A lift carriage carries two fork arms, and when the load reaches out to one side, one arm is pushed down while the other is lifted. This part stops the carriage from twisting.
- Datum: the rear face of the carriage's front plate, which is 15 mm thick.
- Two level cross bars, 25 mm thick, run back from that plate, 95 mm deep in the middle. The gap between them is 255 mm high.
- Two side plates close the ends, 424 mm apart.
- All these are steel and welded to each other, with fillets in the corners.
- Lift chains and a cable pulley move past, 100 mm behind the datum.
- Twist between the two sides: up to 8 kN m.
- 120 a year.

Plate and cross bars alone make an open channel, which is weak in twist. A fourth wall turns it into a closed box, and a thin sheet is enough for that.

I set the web's rear face 70 mm behind the front plate. That leaves 25 mm of each bar behind it for the fillet weld and keeps it well clear of the chains. The box then encloses about 280 x 74.5 mm between the walls' middles. 8 kN m gives a shear flow of 8,000,000 / (2 x 20,860) = 192 N/mm, or 32 MPa in 6 mm S355.

It is laser cut to the opening, 424 x 255 mm, and welded to both bars and both sides. The corners are cut off by 15 mm, so that the web clears the fillets there and its own welds don't run into them.

CAD program (CadQuery, mm):

```python
"""Carriage web.

x runs forward, and the rear face of the front plate is at x = 155. y is 0 midway between the side plates, and the gap between the cross bars is z = 920 to 1175.
"""

import cadquery as cq

WALL_T = 6
SIDE_Y = (212, 232)
CROSS_Z = (895, 1175)
CROSS_T = 25
WEB_X, WEB_SNIPE = 85, 15

y, low, high = SIDE_Y[0], CROSS_Z[0] + CROSS_T, CROSS_Z[1]

result = (
    cq.Workplane("XY", origin=(WEB_X, 0, low))
    .box(WALL_T, 2 * y, high - low, centered=(False, True, False))
    .edges("|X")
    .chamfer(WEB_SNIPE)
)
```
